Job: carry a servo's torque from the last pinion to the horn, 1.35 N m at stall with 68 N sideways at the horn. Heights count from the underside of the lower bearing.

- Bearings 6 x 10 x 3 mm: the lower at 0 to 3, its inner ring on a fixed stub; the upper at 8.7 to 11.7, round the shaft.
- Pinion: module 0.5, 12 teeth, 20°, shift +0.35, 11 mm away, toothed from 2.05 to 6.35; reduction 2.67. Above it, to 8.35, turns a wheel of 7.24 mm radius.
- Housing wall 8.6 mm from the axis.
- A 2 x 5 mm spring pin, the end stop, at radius 5.6 on the side of the coupler's flat, top at 8.4.
- A D-shaped plastic coupler, 5 mm across, flat 1.8 mm from the axis, at 3.2 to 5.4. A moulding stub stands up to 0.7 mm off its flat, low down.
- A rubber ring, 6 x 0.8 mm, seals the shaft at 12.3.
- Horn: 25-tooth spline, 5.9 mm across and 4 mm long, above 13.5; M3 x 8 screw.

Greased; 12,000 a year.

The reduction gives 32 teeth, shifted -0.35 to match the pinion, and a tip radius of 8.33 mm that clears the wall. The teeth carry 185 N with mesh losses, and 185 / (3.9 x 0.5) x 3.2 is about 300 MPa at the root. Tempered steel would take that, but not the pressure on the flanks: with radii of 1.03 and 2.74 mm at the pitch point, together 0.746 mm, it is 0.418 x √(185 x 206,000 / (3.9 x 0.746)), about 1,500 MPa. That calls for case-hardened 16MnCr5. The piece is turned from both ends and the wheel is hobbed. The spline is shaped, with the stroke ending in the 0.5 mm neck, because a hob would run on into the journal under the rubber ring. The bearing seats are ground after hardening.

The lower bearing has to hold the gear from inside, so a skirt of 12 mm hangs under the wheel and takes its outer ring. Most of the bearing then lies below the mesh. The hub is 7 mm across and passes the neighbouring wheel with 0.26 mm.

The shaft is 5.995 mm, so the upper bearing slides on. A 20° cone at its end leads the rubber ring on. The M3 thread is 7 mm deep. The pin's hole is 2.7 mm deep and leaves 2.3 mm standing. A notch 0.8 mm deep in the coupler's pocket clears the moulding stub.

CAD program (CadQuery, mm):

```python
"""Output gear. A skirt under the wheel holds the lower bearing, mostly below the mesh."""

import cadquery as cq
from math import acos, cos, pi, radians, sin, tan

WIDTH = 20
LEAD_IN = 0.3
PRESSURE_ANGLE, ROOT_ROUND = 20, 0.3
MODULE, TEETH, SHIFT, BACKLASH = 0.5, 32, -0.35, 0.01
PITCH_R = MODULE * TEETH / 2
TIP_R = PITCH_R + MODULE * (1 + SHIFT)
ROOT_R = PITCH_R - MODULE * (1.25 - SHIFT)

FLOAT, GRIP = 0.05, 0.02  # end float, interference of a press fit
PIN_D = 2
SPLINE_TEETH, SPLINE_D, SPLINE_ROOT_D, SPLINE_L, SPLINE_CHAMFER = 25, 5.9, 5.3, 4.2, 0.55
SPLINE_CREST, SPLINE_FLOOR = 0.25, 0.15  # shares of the pitch
NECK_D, NECK_L = 5.2, 0.5  # run-out of the spline
TIP_Z, HORN_SCREW_D, HORN_THREAD_L, HORN_DRILL_D, HORN_DRILL_L, HORN_MOUTH_D = 21.1, 3, 7, 2.5, 9, 3.4
OUTPUT_Z = 3.2
SKIRT_D = 12
SKIRT_H = 2.2
OUTPUT_FACE = 3.9
HUB_D = 7
BEARING_BORE, BEARING_OUTSIDE, BEARING_WIDTH = 6, 10, 3
UPPER_Z, RING = 11.9, 0.6
LOWER_SEAT_D = BEARING_OUTSIDE - GRIP / 4
JOURNAL_D = BEARING_BORE - GRIP / 4
RELIEF_H = 0.2  # shoulders touch one ring only
STOP_R = 5.6
STOP_L = 5
STOP_PROUD = 2.3
COUPLER_D, COUPLER_FLAT, COUPLER_R, COUPLER_H = 5, 1.8, 1.1, 2.2
VESTIGE_ROOM, VESTIGE_ROOM_D, VESTIGE_ROOM_H = 0.8, 2, 1.2  # a notch in the pocket's flat clears the coupler's gate
VESTIGE_ROOM_X = COUPLER_FLAT + VESTIGE_ROOM - VESTIGE_ROOM_D / 2
COUPLER_Z = OUTPUT_Z + BEARING_WIDTH + RELIEF_H
SEAL_LEAD_L, SEAL_LEAD_ANGLE = 0.5, 20  # the journal's lead-in for the rubber ring (ISO 3601-2); tumbling rounds its edges


def level(z):
    return cq.Workplane("XY", origin=(0, 0, z))


def polar(r, angle):
    return (r * cos(angle), r * sin(angle))


def toothed(outline, tip):
    """Involute outline with a tooth on +X and round roots, drawn on the given workplane."""
    involute = lambda a: tan(a) - a
    alpha, step = radians(PRESSURE_ANGLE), 2 * pi / TEETH
    base = PITCH_R * cos(alpha)
    at_base = (pi / 2 + 2 * SHIFT * tan(alpha)) / TEETH - BACKLASH / (2 * PITCH_R) + involute(alpha)
    start = ROOT_R + ROOT_ROUND * MODULE
    radii = [start + (tip - start) * (k / 6) ** 1.2 for k in range(7)]
    flank = [(r, at_base - involute(acos(min(base / r, 1)))) for r in radii]
    foot, crest = flank[0][1], flank[-1][1]
    for a in (k * step for k in range(TEETH)):
        outline = (
            outline.spline([polar(r, a - half) for r, half in flank])
            .threePointArc(polar(tip, a), polar(tip, a + crest))
            .spline([polar(r, a + half) for r, half in reversed(flank)])
            .threePointArc(polar(ROOT_R, a + step / 2), polar(start, a + step - foot))
        )
    return outline.close()


def spline_points():
    """Straight-flanked serrations; their crests are left by the turned diameter."""
    step, crest, floor = 2 * pi / SPLINE_TEETH, SPLINE_D / 2 + GRIP, SPLINE_ROOT_D / 2
    tooth = [(floor, (SPLINE_FLOOR - 1) / 2), (crest, -SPLINE_CREST / 2), (crest, SPLINE_CREST / 2), (floor, (1 - SPLINE_FLOOR) / 2)]
    return [polar(r, (k + share) * step) for k in range(SPLINE_TEETH) for r, share in tooth]


def d_shape(d, flat, corner_r):
    return (
        cq.Sketch()
        .circle(d / 2)
        .push([(flat + d / 2, 0)])
        .rect(d, d, mode="s")
        .reset()
        .vertices(">X")
        .fillet(corner_r)
        .reset()
    )


def output_contour():
    """Radius and height of the outside, from the wheel's underside to the spline's end."""
    journal, hub_top, tip = JOURNAL_D / 2, UPPER_Z - OUTPUT_Z, TIP_Z - OUTPUT_Z
    return [(TIP_R, SKIRT_H), (TIP_R, SKIRT_H + OUTPUT_FACE), (HUB_D / 2, SKIRT_H + OUTPUT_FACE), (HUB_D / 2, hub_top), (journal, hub_top),
            (journal, tip - SPLINE_L - NECK_L), (SPLINE_D / 2, tip - SPLINE_L),
            (SPLINE_D / 2, tip - SPLINE_CHAMFER), (SPLINE_D / 2 - SPLINE_CHAMFER, tip)]


def seal_lead_in():
    """Radius and height of the two ends of the cone on the journal's end, from the neck down."""
    neck = TIP_Z - OUTPUT_Z - SPLINE_L - NECK_L
    return [(JOURNAL_D / 2 - SEAL_LEAD_L * tan(radians(SEAL_LEAD_ANGLE)), neck), (JOURNAL_D / 2, neck - SEAL_LEAD_L)]


def turned(points):
    return cq.Workplane("XZ").polyline(points).close().revolve(360, (0, 0, 0), (0, 1, 0))


tip, seat, relief = TIP_Z - OUTPUT_Z, LOWER_SEAT_D / 2, BEARING_OUTSIDE / 2 - RING
gear = turned([
    (0, BEARING_WIDTH + RELIEF_H), (relief, BEARING_WIDTH + RELIEF_H), (relief, BEARING_WIDTH), (seat, BEARING_WIDTH),
    (seat, LEAD_IN), (seat + LEAD_IN, 0), (SKIRT_D / 2, 0), (SKIRT_D / 2, SKIRT_H), *output_contour(), (HORN_MOUTH_D / 2, tip),
    (HORN_SCREW_D / 2, tip - (HORN_MOUTH_D - HORN_SCREW_D) / 2), (HORN_SCREW_D / 2, tip - HORN_THREAD_L),
    (HORN_DRILL_D / 2, tip - HORN_THREAD_L), (HORN_DRILL_D / 2, tip - HORN_DRILL_L), (0, tip - HORN_DRILL_L),
])

tooth_gaps = toothed(level(SKIRT_H).circle(WIDTH / 2), TIP_R + FLOAT).extrude(OUTPUT_FACE)
spline_gaps = level(tip).circle(HUB_D / 2).polyline(spline_points()).close().extrude(-SPLINE_L)
neck = level(tip - SPLINE_L).circle(HUB_D / 2).circle(NECK_D / 2).extrude(-NECK_L)
mouth, foot = seal_lead_in()
lead_in = turned([mouth, foot, (HUB_D / 2, foot[1]), (HUB_D / 2, mouth[1])])
gear = gear.cut(tooth_gaps).cut(spline_gaps).cut(neck).cut(lead_in)

pocket = level(COUPLER_Z - OUTPUT_Z).placeSketch(d_shape(COUPLER_D, COUPLER_FLAT, COUPLER_R)).extrude(COUPLER_H)
vestige_room = level(COUPLER_Z - OUTPUT_Z).center(VESTIGE_ROOM_X, 0).circle(VESTIGE_ROOM_D / 2).extrude(VESTIGE_ROOM_H)
stop_hole = level(SKIRT_H + OUTPUT_FACE).center(STOP_R, 0).circle(PIN_D / 2).extrude(-(STOP_L - STOP_PROUD))
gear = gear.cut(pocket).cut(vestige_room).cut(stop_hole)

result = gear
```
